This part is the top and sides of an air duct between a server's fans and its cards. Datum: board surface, centre line, inlet edge; x across, y rearward, z up.

- Stand on the board between chassis sides at x = ±218.5, under a lid at z = 122. No fasteners; lifts out by hand.
- A divider is taped under the top, with the tape's upper face at z = 119.57. It props the top along the middle, and its taped flanges end flush with the top's far edge, at y = 240.
- Centre the divider's two tails there: inner faces at x = ±57.47, outer at ±57.9, running on to y = 245.
- Cards start at y = 255, with 5 mm free beside them. At the outlets the top may not sag below z = 115.
- Seat a 45 × 11 mm label inside the left side.
- Insulating, UL 94 V-0, air at 55 °C, under 110 g.
- 5,000 a year, from a converting shop that can't fold plastics cold.

The top must be light, yet hold itself up over the 160 mm from each side to the divider. Black V-0 polycarbonate film of 0.43 mm sags about 2.8 mm there, of the 4.6 mm allowed, and the part weighs about 89 g.

One die-cut blank gives roof, walls and lip. Its three folds are perforated and set hot, since cold folding is ruled out.

The roof is 435 mm wide, 1 mm clear of each chassis side. The walls splay by 3 degrees, so the chassis presses each foot in by about 5 mm and the gap closes there.

At the far edge a lip folds down 25 mm between the tails, with 0.5 mm to each. Its lower corners have a 5 mm radius to lead the tails in. The walls run on to y = 274, beside the cards. A notch 7 mm deep ends each wall fold at a free edge. The other cut corners are rounded by 1 mm against tearing.

The part in CadQuery (millimetres):

```python
"""Hood."""

from math import cos, radians, sin, tan
import cadquery as cq

BAY_WIDTH = 437  # between the chassis sides
BAY_HEIGHT = 122  # from the board to the lid; the cards reach 115 in their slots
SIDE_GAP = 1  # at each fold of the roof
LID_GAP = 2  # all that the fans can lift the shroud
FILM = 0.43  # 17 mil gauge
FOLD_R = 0.5  # inside every fold, which is set hot on its perforation in place of a cold crease
OUTER_R = FOLD_R + FILM
CORNER_R = 1  # cut corners, so that the film doesn't tear
WIDTH = BAY_WIDTH - 2 * SIDE_GAP
HEIGHT = BAY_HEIGHT - LID_GAP
SPLAY = 3  # the walls stand open by this angle, so that their feet spring against the chassis sides
FOOT_X = WIDTH / 2 + HEIGHT * tan(radians(SPLAY))
ROOF_DEPTH = 240
EAR_DROP = 7  # the notch where a wall parts from the roof
EAR_LAND = 9
EAR_SLANT = 25  # at 45 degrees
WALL_DEPTH = ROOF_DEPTH + EAR_LAND + EAR_SLANT
WEDGE_ANGLE = 50
HALF_ANGLE = WEDGE_ANGLE / 2
WEDGE = 137
KNEE_X = WEDGE * sin(radians(HALF_ANGLE))
LIP_Y = ROOF_DEPTH + 2  # its fold clears the roof's edge
LIP_DROP = 25
LIP_PLAY = 0.5  # to each tail
LIP_R = 5  # leads the tails in
LIP_X = KNEE_X - FILM - LIP_PLAY


def wall_outline():
    """A side wall's corners (y, z), from its near foot round to the roof's far edge."""
    ear_z = HEIGHT - EAR_DROP
    return [(0, 0), (WALL_DEPTH, 0), (WALL_DEPTH, ear_z - EAR_SLANT), (ROOF_DEPTH + EAR_LAND, ear_z), (ROOF_DEPTH, ear_z)]


# Roof and walls, one fold on each side
inner_foot_x = FOOT_X - FILM / cos(radians(SPLAY))
inner_top_x = inner_foot_x - (HEIGHT - FILM) * tan(radians(SPLAY))
hood = (
    cq.Workplane("XZ")
    .polyline([
        (-FOOT_X, 0), (-WIDTH / 2, HEIGHT), (WIDTH / 2, HEIGHT), (FOOT_X, 0),
        (inner_foot_x, 0), (inner_top_x, HEIGHT - FILM), (-inner_top_x, HEIGHT - FILM), (-inner_foot_x, 0),
    ])
    .close()
    .extrude(-WALL_DEPTH)
    .edges("|Y").edges(">>Z[-2]").fillet(FOLD_R)
)

# Each wall runs on past the roof as a notched, slanted ear
side = (
    cq.Workplane("YZ")
    .polyline(wall_outline() + [(ROOF_DEPTH, HEIGHT), (0, HEIGHT)])
    .close()
    .extrude(WIDTH, both=True)
    .edges("|X and (not >Z)").fillet(CORNER_R)
)
hood = hood.intersect(side)

# The lip, rounded at its roots and its lower corners
lip = (
    cq.Workplane("YZ")
    .moveTo(ROOF_DEPTH, HEIGHT)
    .lineTo(LIP_Y - OUTER_R, HEIGHT)
    .tangentArcPoint((LIP_Y, HEIGHT - OUTER_R), relative=False)
    .lineTo(LIP_Y, HEIGHT - LIP_DROP)
    .lineTo(LIP_Y - FILM, HEIGHT - LIP_DROP)
    .lineTo(LIP_Y - FILM, HEIGHT - OUTER_R)
    .tangentArcPoint((LIP_Y - OUTER_R, HEIGHT - FILM), relative=False)
    .lineTo(ROOF_DEPTH, HEIGHT - FILM)
    .close()
    .extrude(LIP_X, both=True)
    .edges("|Y and <Z").fillet(LIP_R)
)
hood = hood.union(lip).edges("|Z").edges("<Y").fillet(CORNER_R)

result = hood
```
